This block steadies the upper end of a vertical steel ball screw that turns at up to 1,800 rpm. A fixed bearing 521 mm below takes all the thrust, so here there is only the side load of the screw's run-out.

Datum: the point on the aluminium mounting floor straight behind the screw's axis, midway between the fixing threads. Those are four M5, 26 mm to each side and 8 mm up and down, in a floor 8 mm thick. The axis stands 21 mm off the floor.

A 608 bearing (8 × 22 × 7) sits on the screw's journal, its lower face 13.5 mm below the datum. A 36 × 32 × 4 mm cap closes it in from below, with four screws M3 × 10 at 13 mm to each side and 11 mm in front and behind.

A cover passes 42 mm off the floor, and a side wall 52 mm from the axis. Temperature is 5 to 30 °C. Quantity: 300 a year.

The aluminium floor grows more than the steel screw. Over 521 mm and 25 K the difference is about 521 × 12e-6 × 25 = 0.16 mm. If this bearing were held endways, that would load both bearings, so it must float.

The seat is 22.02 mm in diameter, a sliding fit, and 8 mm deep for a 7 mm bearing. That gives 0.5 mm of play at each end. An 18 mm bore passes the screw and leaves a shoulder for the outer ring.

The block is 6061-T6, 68 wide, 28 high and 38 off the floor, which clears the cover by 4 mm. The M5 heads are sunk so that 18 mm of metal remains under them, and M5 × 25 screws then reach 7 mm into the floor.

Foot, bearing seat and cap threads are milled in one set-up. That holds the 21 mm centre height without shims.

CAD program (build123d, mm):

```python
"""Top bearing block. Its zero is on the screw's axis, 21 mm off the datum on the floor; y points away from the floor, and z up."""

import math
from typing import NamedTuple
from build123d import *

FRONT = (0, -1, 0)
UP = (0, 0, 1)
ORIGIN, SIDES, CUT = (0, 0, 0), (-1, 1), Mode.SUBTRACT
HOUSING_T = 35
FLOOR_T = 8
FLOOR_Y = FLOOR_T - HOUSING_T
SCREW_Y = -6
CENTRE_HEIGHT = SCREW_Y - FLOOR_Y
TOP_BLOCK_H = 28
BEARING_BLOCK_W = 68
BEARING_BLOCK_BACK = 17
BEARING_SHOULDER = 18
BEARING_608 = (8, 22, 7)
BEARING_CAP_T, BEARING_NIP = 4, 0.2  # the nip is for the fixed bearing's cap, which clamps; this block's cap leaves its bearing free
BEARING_FLOAT, BEARING_END_PLAY = 0.02, 0.5  # the top bearing slides in its seat as the housing grows
THREAD_PITCH = {2: 0.4, 3: 0.5, 4: 0.7, 5: 0.8, 6: 1, 8: 1.25}
CLEARANCE = {2: 2.4, 3: 3.4, 4: 4.5, 5: 5.5, 6: 6.6, 8: 9}
COUNTERBORE = {2: 4.2, 3: 6, 4: 8, 5: 9.5, 6: 11, 8: 14}
COUNTERSINK = 2.24  # ISO 10642: the head across, in diameters


class Screws(NamedTuple):
    """A pattern of like screws: where their heads bear, the way they point, the length that they pass freely, and how deep the heads are sunk."""
    kind: str
    d: float
    length: float
    seats: list
    way: tuple
    grip: float
    sunk: float = 0

    def at(self, *places):
        """The pattern at each of these places, which are all turned alike."""
        way = (places[0] * Pos(self.way)).position - places[0].position
        return self._replace(seats=[tuple((p * Pos(s)).position) for p in places for s in self.seats], way=tuple(way))

    def seen_from(self, place):
        return self.at(place.inverse())

    def mouths(self):
        return [Vector(s) + Vector(self.way) * self.grip for s in self.seats]


def facing(at, way, across=None):
    """A place at a point, its z along way."""
    return Plane(origin=at, x_dir=across, z_dir=way).location


TOP_CAP_AT = Pos(0, 0, -TOP_BLOCK_H / 2)
FIXED_BLOCK_SCREWS = Screws("Cap", 5, 25, [(sx * 26, 18 - CENTRE_HEIGHT, sz * 9) for sx in SIDES for sz in SIDES], FRONT, 18, 20)
TOP_BLOCK_SCREWS = FIXED_BLOCK_SCREWS._replace(seats=[(sx * 26, 18 - CENTRE_HEIGHT, sz * 8) for sx in SIDES for sz in SIDES])
BEARING_CAP_SCREWS = Screws("Cap", 3, 10, [(sx * 13, sy * 11, -BEARING_CAP_T) for sx in SIDES for sy in SIDES], UP, BEARING_CAP_T + BEARING_NIP)
TOP_CAP_SCREWS = BEARING_CAP_SCREWS._replace(grip=BEARING_CAP_T)


def rounds(d, length, points=(ORIGIN,), way=UP, mode=Mode.ADD):
    with Locations(*[facing(p, way) for p in points]):
        Cylinder(d / 2, length, align=(Align.CENTER, Align.CENTER, Align.MIN), mode=mode)


def drill(d, depth, points=(ORIGIN,), way=UP):
    rounds(d, depth, points, way, CUT)


def countersink(d, depth, points, way):
    with Locations(*[facing(p, way) for p in points]):
        Cone(d / 2 + depth, d / 2, depth, align=(Align.CENTER, Align.CENTER, Align.MIN), mode=CUT)


def outline(*corners):
    """A sketch through corners (u, v) or (u, v, radius)."""
    with BuildSketch() as sketch:
        with BuildLine():
            Polyline(*[c[:2] for c in corners], close=True)
        make_face()
        for u, v, radius in (c for c in corners if len(c) == 3):
            fillet(sketch.vertices().sort_by_distance((u, v, 0))[0], radius)
    return sketch.sketch


def symmetric(*half):
    """An outline from the corners of its right half, going up."""
    return outline(*half, *[(-u, *rest) for u, *rest in reversed(half) if u])


def along_z(sketch, z0, z1, mode=Mode.ADD):
    """Extrudes a sketch in (x, y)."""
    extrude(Plane.XY.offset(min(z0, z1)) * sketch, abs(z1 - z0), dir=UP, mode=mode)


def clear(screws):
    """Clearance holes, with their counterbores or countersinks."""
    drill(CLEARANCE[screws.d], screws.grip, screws.seats, screws.way)
    if screws.sunk:
        drill(COUNTERBORE[screws.d], screws.sunk, screws.seats, -Vector(screws.way))
    if screws.kind == "Countersunk":
        countersink(screws.d, (COUNTERSINK - 1) * screws.d / 2, screws.seats, screws.way)


def thread_depth(screws):
    return math.ceil(2 * (screws.length - screws.grip + 1.5 * THREAD_PITCH[screws.d])) / 2


def tap(screws, through=0):
    """Tapped holes: through a wall of that thickness, or blind with the drill's run-out below the thread."""
    drill(screws.d, through or thread_depth(screws), screws.mouths(), screws.way)
    if not through:
        pitch = THREAD_PITCH[screws.d]
        drill(screws.d - pitch, thread_depth(screws) + 1.5 * pitch, screws.mouths(), screws.way)


height = TOP_BLOCK_H
screws = TOP_BLOCK_SCREWS
seat = (BEARING_608[1] + BEARING_FLOAT, BEARING_608[2] + 2 * BEARING_END_PLAY)
cap_screws = TOP_CAP_SCREWS.at(TOP_CAP_AT)

w = BEARING_BLOCK_W / 2
with BuildPart() as part:
    along_z(symmetric((w, -CENTRE_HEIGHT), (w, BEARING_BLOCK_BACK, 2)), -height / 2, height / 2)
    drill(BEARING_SHOULDER, height, [(0, 0, -height / 2)])
    drill(*seat, [(0, 0, -height / 2)])
    clear(screws)
    tap(cap_screws)

result = part.part
```
